- A small drone's rotor shaft: it joins a plastic gear to the rotor hub. 800,000 a year.
- Heights count from the lower end of the lower bush.
- Lower bush: bore 1.53, from 0 to 1.6. A closed floor lies at −1.2.
- Acetal gear: bore 1.52, hub from 1.82 to 6.32. It must neither turn nor slide either way on the shaft: the rotor's lift, up to 0.37 N, pulls the shaft upward, and only the gear, bearing on the upper bush, holds it.
- Upper bush: bore 2.53, from 6.35 to 7.95. The shaft is fitted from below, with its gear on.
- Rotor hub: hexagonal socket, 2.14 across flats, from 8.2 to 10.8. An M1.4 × 0.3 screw from above pulls the socket's end face down onto the shaft and reaches 1.8 mm past it.
- Torque up to 4 mN·m, at up to 10,200 rpm. Damp grass is possible.

The torque is small: 16 × 4 / (π × 1.6³) gives 5 MPa in the gear's seat. The fits decide the shape, and the quantity decides the process. Cold heading forms steps and hexagon from wire with hardly any waste, where turning would cut about 40 % of a 2.5 mm bar away. Stainless 304 resists damp.

- The lower journal is 1.5 mm, with a 0.15 chamfer to find its bush.
- Above it a knurl, 1.6 mm across, grips the gear's 1.52 bore. The gear is pressed up to the shoulder of the 2.5 mm journal, which sets its height. Against the lift the shoulder is no help, and the knurl's grip must hold: over 19 mm², at a friction of 0.1, each 1 MPa of pressure holds 1.9 N, five times the lift.
- The hexagon is 2.1 across flats, 2.42 over its corners, so it passes through the upper bush.
- The end is drilled 1.1 × 3 and tapped 2.4 deep. This leaves 0.35 mm of wall at the flats.
- The journal stops 0.1 mm short of the hub, so the screw clamps on the shaft's end.

Only the two journals are ground.

The model, in build123d:

```python
"""Rotor shaft. z = 0 is the closed floor, 1.2 below the lower end of the lower bush."""

from math import acos, cos, pi, radians, sin, tan
from build123d import *

DRAFT = 1.0
PLAY = 0.1
SCREW_D = 1.4
UPPER_BUSH = 7.55
THRUST_GAP = 0.03
GEAR_TOP = UPPER_BUSH - THRUST_GAP
SHAFT_D, JOURNAL_D, SHAFT_FOOT, SHAFT_TOP, SHAFT_EDGE = 1.5, 2.5, 0.5, 12, 0.15
GEAR_SEAT_D, GEAR_SEAT = 1.6, (3.4, GEAR_TOP)  # knurled; the gear is pressed up to the shoulder of the upper journal
SHAFT_HEX, SHAFT_DRILL, SHAFT_TAP = 2.1, (1.1, 3), 2.4  # the hexagon drives the hub, and passes through the upper bush
HUB_FOOT = 9.4


def polar(r, angle, about=(0, 0)):
    return (about[0] + r * cos(radians(angle)), about[1] + r * sin(radians(angle)))


def hexagon(across_flats):
    return [polar(across_flats / 2 / cos(pi / 6), 60 * k) for k in range(6)]


def mitred(before, here, after, inset):
    """The corner of two lines after both have moved to their left by inset."""
    a, b = ((Vector(q[:2]) - Vector(p[:2])).normalized() for p, q in ((before, here), (here, after)))
    return Vector(here[:2]) + Vector(-a.Y - b.Y, a.X + b.X) * (inset / (1 + a.dot(b))), a, b


def outline(corners, z=0, inset=0, plane=Plane.XY):
    """A sketch through corners (x, y, radius), listed anticlockwise, moved inward by inset."""
    turns = []
    for before, here, after in zip([corners[-1], *corners], corners, [*corners[1:], corners[0]]):
        p, a, b = mitred(before, here, after, inset)
        if len(here) > 2 and here[2]:
            r, half = max(here[2] - inset * (1 if a.cross(b).Z > 0 else -1), 0.2), acos(a.dot(b)) / 2
            turns.append((p - a * r * tan(half), p + (b - a).normalized() * r * (1 / cos(half) - 1), p + b * r * tan(half)))
        else:
            turns.append((p,))
    edges = []
    for turn, following in zip(turns, [*turns[1:], turns[0]]):
        edges += [Edge.make_three_point_arc(*turn)] if len(turn) == 3 else []
        edges.append(Edge.make_line(turn[-1], following[0]))
    return plane.offset(z) * Face(Wire(edges))


def prism(corners, z0, z1, inset=0, draft=DRAFT, plane=Plane.XY):
    """The outline drawn from z0 to z1, narrowing by the draft."""
    with BuildPart() as solid:
        if draft:
            loft([outline(corners, z0, inset, plane), outline(corners, z1, inset + abs(z1 - z0) * tan(radians(draft)), plane)], ruled=True)
        else:
            extrude(outline(corners, z0, inset, plane), z1 - z0, dir=plane.z_dir)
    return solid.part


def peg(at, d, z0, z1, draft=DRAFT / 2, plane=Plane.XY):
    """A boss, pin or cored hole: d across at z0, narrowing toward z1 by the draft."""
    base = Plane(plane.from_local_coords((*at, z0)), x_dir=plane.x_dir, z_dir=plane.z_dir * (1 if z1 > z0 else -1))
    h = abs(z1 - z0)
    return Solid.make_cone(d / 2, d / 2 - h * tan(radians(draft)), h, base) if draft else Solid.make_cylinder(d / 2, h, base)


with BuildPart() as shaft:
    for d, low, high in ((SHAFT_D, SHAFT_FOOT, GEAR_TOP), (GEAR_SEAT_D, *GEAR_SEAT), (JOURNAL_D, GEAR_TOP, HUB_FOOT - PLAY)):
        with BuildSketch(Plane.XY.offset(low)):
            Circle(d / 2)
        extrude(amount=high - low)
    chamfer(shaft.edges().filter_by(GeomType.CIRCLE).sort_by(Axis.Z)[0], SHAFT_EDGE)
    add(prism(hexagon(SHAFT_HEX), HUB_FOOT - PLAY, SHAFT_TOP, draft=0))
    add([peg((0, 0), SHAFT_DRILL[0], SHAFT_TOP, SHAFT_TOP - SHAFT_DRILL[1], 0), peg((0, 0), SCREW_D, SHAFT_TOP, SHAFT_TOP - SHAFT_TAP, 0)], mode=Mode.SUBTRACT)

result = shaft.part
```
